- Role: passes the torque of a large robot joint to the next link, and shuts the joint's front.
- Datum: the face toward the joint, z = 0; z runs out toward the link.
- Joint side: a sensor boss 94 mm across enters to z = 1.5. Eight M6 x 25 screws on a 68 circle, the first at 22.5°, go through it into a hub. A 4 mm dowel stands on the same circle at 0°.
- Link side: a socket of 132 mm bore and 11 deep slides over the rim. Twelve radial M4 screws enter at z = 5.5 and reach 8.8 past the socket's bore. The two beside 0° stand 4° off even pitch.
- A 22 mm cable sleeve and thin sensor wires pass through the middle.
- Load: 380 N m at peak, with tilting moments as large.
- Yearly need: 400.

The torque enters on a 68 circle and leaves at the rim, so the part is a plain disc: turned, drilled on the mill and tapped round its edge.

It is 131.9 mm across and 11 thick, which fills the socket and puts the radial threads at mid-thickness. They are 10.3 mm deep. At peak each M4 carries 380/(12 x 0.066) = 480 N from torque, and up to twice that from tilt.

Each M6 must pass 380/(8 x 0.034) = 1.4 kN by friction. At 0.15 that needs 9.3 kN of preload, which presses about 210 MPa under a 10 mm head. That is too near the yield of 6061, so the disc is 7075-T6. The heads are sunk 6.5 mm, and 3 mm of metal remains under them.

A recess 1.5 deep centres the disc on the sensor's boss, and the dowel hole clocks it. The 32 mm bore leaves the wires a way beside the sleeve.

The model, in build123d:

```python
"""Output flange 32. Shuts the joint's front. It is screwed through the torque sensor's flange to the hub, and its rim carries the next link.
Here z runs toward the joint, and the face toward the joint lies at z = -1 and the link's side at z = -12: the brief's z is -1 - z."""

from dataclasses import dataclass
from build123d import *

PITCH = {3: 0.5, 4: 0.7, 5: 0.8, 6: 1, 8: 1.25, 10: 1.5, 12: 1.75}  # ISO 261, coarse
TAP_DRILL = {3: 2.5, 4: 3.3, 5: 4.2, 6: 5, 8: 6.8, 10: 8.5, 12: 10.2}
CLEAR = {3: 3.4, 4: 4.5, 5: 5.5, 6: 6.6, 8: 9, 10: 11}  # ISO 273, medium
HEAD = {3: 5.5, 4: 7, 5: 8.5, 6: 10, 8: 13, 10: 16}  # ISO 4762
WELL, WELL_EDGE = {3: 7, 4: 9.2}, 0.8  # drill over an ISO 10642 head that lies deep, and the least metal beside it
RADIAL_SEAT = {3: 2.4, 4: 3.2}  # from a socket's bore to the top of its screws: the heads lie so deep that the shanks are sheared and not bent
SLIP = 0.04
CAST_SLIP = 0.1  # play in milled bores, such as those of the castings
EDGE = 0.5  # lead-in chamfer
CLOCKING = 4  # degrees by which two of a link's radial screws stand off the even pitch
DOWN = (Align.CENTER, Align.CENTER, Align.MAX)
FLIP = Rot(180, 0, 0)


def half_section(points):
    """Half of a round piece's section, from (diameter, z) corners; a third number chamfers that corner."""
    corners, spots = [], [Vector(p[0] / 2, 0, p[1]) for p in points]
    for k, (point, spot) in enumerate(zip(points, spots)):
        if len(point) == 2:
            corners.append(spot)
        else:
            corners += [spot + (other - spot).normalized() * point[2] for other in (spots[k - 1], spots[(k + 1) % len(spots)])]
    return Face(Wire.make_polygon([c for k, c in enumerate(corners) if (c - corners[k - 1]).length > 1e-6]))


def bolt_circle(diameter, count, z, start=0.0, facing=1):
    """Places round a circle; their z points out of the face that they stand on."""
    return [Rot(0, 0, start + k * 360 / count) * Pos(diameter / 2, 0, z) * (Location() if facing > 0 else FLIP) for k in range(count)]


def round_about(diameter, count, z):
    """Places round a cylinder's skin, facing outward. The two next to x stand wider apart, so that the pattern fits in one way only."""
    shifts = [CLOCKING, *[0] * (count - 2), -CLOCKING]
    return [Rot(0, 0, (k + 0.5) * 360 / count + shift) * Pos(diameter / 2, 0, z) * Rot(0, 90, 0) for k, shift in enumerate(shifts)]


def drill(places, diameter, depth):
    with Locations(*places):
        Cylinder(diameter / 2, depth, align=DOWN, mode=Mode.SUBTRACT)


def tap(places, thread, depth):
    """Blind thread, drilled two and a half pitches deeper."""
    drill(places, thread, depth)
    drill(places, TAP_DRILL[thread], depth + 2.5 * PITCH[thread])


def counterbore(places, thread, depth, through):
    drill(places, CLEAR[thread], through)
    drill(places, HEAD[thread] + 1, depth)


SEAM = 1  # gap between two links
BAND_T = 1
BOARD_T = 1.6
SHAFT_BEARING_W = 7
TUBE_BEARING_W = 4
SEAL_W = 4
SEAL_WEB = 1
SHIM_T, END_PLAY = 0.45, 0.05  # the motor shaft lies between two shoulders; the shim is picked to leave this play
TUBE_BOND = 0.03
ENCODER_T = 2
ENCODER_GAP = 0.7
ENCODER_ROOM = 6
STANDOFF_H = 8
RACE_PROUD = 0.15  # the output bearing's rings stand over their seats, so that the screws clamp them
LINER_T = 0.5
SENSOR_PILOT = 1.5
SENSOR_SPIGOT = 2


@dataclass(frozen=True)
class JointSize:
    """One size of joint. z = 0 is the housing's face at the seam, +z runs toward the cap and +x toward the stub.
    A screw set is (thread, length, count, circle)."""

    number: int  # of the strain wave set
    ratio: int
    rated: float  # N m at the output
    peak: float
    speed: float  # degrees a second
    barrel: float
    wall: float
    stub_z: float
    cap: tuple  # seam height on the axis, seam slope, top height, top slope, edge radius
    band: float
    socket: float
    disc: float  # thickness of the output flange
    boss: float  # the torque sensor's flange, on which the output seal runs
    neck: tuple  # the torque sensor's measuring tube: outside, wall, and the height at which it ends
    radial_screws: tuple
    seat: float  # bore of the housing that takes the cartridge's flange
    cartridge: float
    clamp: float  # thickness of the clamp ring
    clamp_screws: tuple
    disc_screws: tuple
    cup_screws: tuple
    spline_screws: tuple
    dowel: tuple  # one clocks the cartridge in its casting, one the output flange on the torque sensor
    output_seal: float  # its outside
    output_bearing: tuple  # bore, outside, width, static kN, grams
    spline: tuple  # outside, width, pitch diameter, cup length, boss, boss bore, grams
    tube: tuple  # its turned seats, bore, outside as drawn
    hub_bore: float  # of the brake hub, nominal: the outside of the cable tube's bearing
    shaft_bearing: tuple  # bore, outside, seal outside, grams
    shaft_end: float  # seat of the wave generator
    shaft_fit: float  # its interference, and the brake hub's: twice the tolerances of a ground seat and an H6 bore
    v_ring: tuple  # outside, fitted width
    motor: tuple  # outside, stack, length, stator bore, rotor bore, bare rim, N m, grams
    can: float  # outside of the motor housing
    lead_slot: float  # width of the way for the motor's leads
    brake: tuple  # outside, height, N m, grams
    encoder: float  # outside of its rings
    standoff_circle: float
    board: str

    @property
    def bearing_back(self):
        return self.clamp + self.output_bearing[2]

    @property
    def flange_back(self):
        return round(self.clamp_screws[1] - 0.8 * self.clamp_screws[0] + 0.2)

    @property
    def cup_z(self):
        return self.bearing_back + (4 if self.number > 17 else 3)

    @property
    def spline_z(self):
        return self.cup_z + self.spline[3]

    @property
    def motor_face(self):
        return self.spline_z + self.spline[1]

    @property
    def front_bearing(self):
        return self.motor_face + 3 + SEAL_W + SEAL_WEB

    @property
    def end_winding(self):
        return (self.motor[2] - self.motor[1]) / 2

    @property
    def stack_z(self):
        return self.front_bearing + SHAFT_BEARING_W + 1 + self.end_winding

    @property
    def winding_back(self):
        return self.stack_z + self.motor[1] + self.end_winding

    @property
    def rear_bearing(self):
        return self.stack_z + self.motor[1] + 3

    @property
    def brake_z(self):
        return self.rear_bearing + SHAFT_BEARING_W + SHIM_T + END_PLAY + 2

    @property
    def brake_top(self):
        return self.brake_z + self.brake[1]

    @property
    def encoder_z(self):
        return self.brake_top + ENCODER_GAP

    @property
    def tube_bearing_z(self):
        return self.encoder_z + ENCODER_T - TUBE_BEARING_W

    @property
    def shaft_back(self):
        return self.tube_bearing_z - EDGE

    @property
    def nut_z(self):
        return self.encoder_z + 2 * ENCODER_T + ENCODER_GAP

    @property
    def hub_seat(self):
        """The brake hub's bore as ground: the shaft's rear end is pressed into it, and the tube's bearing bonded."""
        return self.hub_bore + TUBE_BOND

    @property
    def board_z(self):
        return self.brake_top + ENCODER_ROOM

    @property
    def plate_z(self):
        return self.board_z + BOARD_T + STANDOFF_H

    @property
    def tube_end(self):
        return self.board_z + BOARD_T + 1

    @property
    def rollers(self):
        """Circle of the output bearing's rollers."""
        return sum(self.output_bearing[:2]) / 2 - 0.5

    @property
    def hub_face(self):
        return self.clamp + SENSOR_SPIGOT + RACE_PROUD

    @property
    def neck_bore(self):
        return self.neck[0] - 2 * self.neck[1]

    @property
    def gauge_z(self):
        return (self.clamp + SENSOR_SPIGOT + self.neck[2]) / 2

    @property
    def flange_face(self):
        return -SEAM - self.disc

    @property
    def link_bore(self):
        """Of the driven link, behind its socket."""
        return self.socket - 7

    @property
    def cup_floor(self):
        return self.cup_z + round(0.084 * self.spline[2], 1)

    @property
    def spline_flange(self):
        """Front of the flange into which the circular spline is screwed."""
        return self.motor_face - self.spline_screws[1]

    @property
    def lined(self):
        """Bore of the cable tube's liner."""
        return self.tube[1] - 2 * LINER_T

    @property
    def throat(self):
        return self.cartridge + 1

    @property
    def ring_back(self):
        return self.flange_back + 3 * self.clamp_screws[0] + 3

    @property
    def groove(self):
        return self.barrel - 2 * BAND_T

    @property
    def screw_line(self):
        """From a socket's end to its radial screws."""
        return max(self.disc / 2, WELL[self.radial_screws[0]] / 2 + WELL_EDGE)


SIZE_32 = JointSize(
    32, 160, 280, 380, 120, barrel=150, wall=5, stub_z=89, cap=(149, 15, 173, 15, 12), band=11.5, socket=132, disc=11, boss=94, neck=(56, 2.1, 16),
    radial_screws=(4, 12, 12), seat=140, cartridge=120, clamp=7, clamp_screws=(4, 30, 12, 131), disc_screws=(6, 25, 8, 68),
    cup_screws=(8, 20, 8, 42), spline_screws=(5, 25, 12, 100), dowel=(4, 12), output_seal=108, output_bearing=(80, 120, 16, 42.1, 700),
    spline=(110, 14, 81.3, 24, 56, 28, 890), tube=(25, 22, 26), hub_bore=32, shaft_bearing=(40, 52, 47, 33), shaft_end=36, shaft_fit=0.055, v_ring=(33, 6),
    motor=(85, 23, 34, 63, 51, 2.2, 2.4, 652), can=102, lead_slot=10, brake=(86, 14, 2.5, 430), encoder=44, standoff_circle=94, board="large")


def disc_places(j, z):
    return bolt_circle(j.disc_screws[3], j.disc_screws[2], z, 180 / j.disc_screws[2], -1)


def flange_dowel(j, z):
    return bolt_circle(j.disc_screws[3], 1, z, 0, -1)


SENSOR_FACE = -SEAM - SENSOR_PILOT


def rim_thread(j):
    """Depth of the radial threads in the output flange."""
    thread, length, _ = j.radial_screws
    return length - RADIAL_SEAT[thread] + 1.5


j = SIZE_32

face, outer, bore, pilot = j.flange_face, j.socket - CAST_SLIP, j.tube[1] + 10, j.boss + SLIP
with BuildPart() as flange:
    revolve(half_section([(bore, face, 1), (outer, face, EDGE), (outer, -SEAM, EDGE), (pilot, -SEAM, 0.3), (pilot, SENSOR_FACE), (bore, SENSOR_FACE, EDGE)]), Axis.Z)
    counterbore(disc_places(j, face), j.disc_screws[0], j.disc_screws[0] + 0.5, j.disc)
    tap(round_about(outer, j.radial_screws[2], -SEAM - j.screw_line), j.radial_screws[0], rim_thread(j))
    drill(flange_dowel(j, face), j.dowel[0] + SLIP, j.disc)

result = flange.part
```
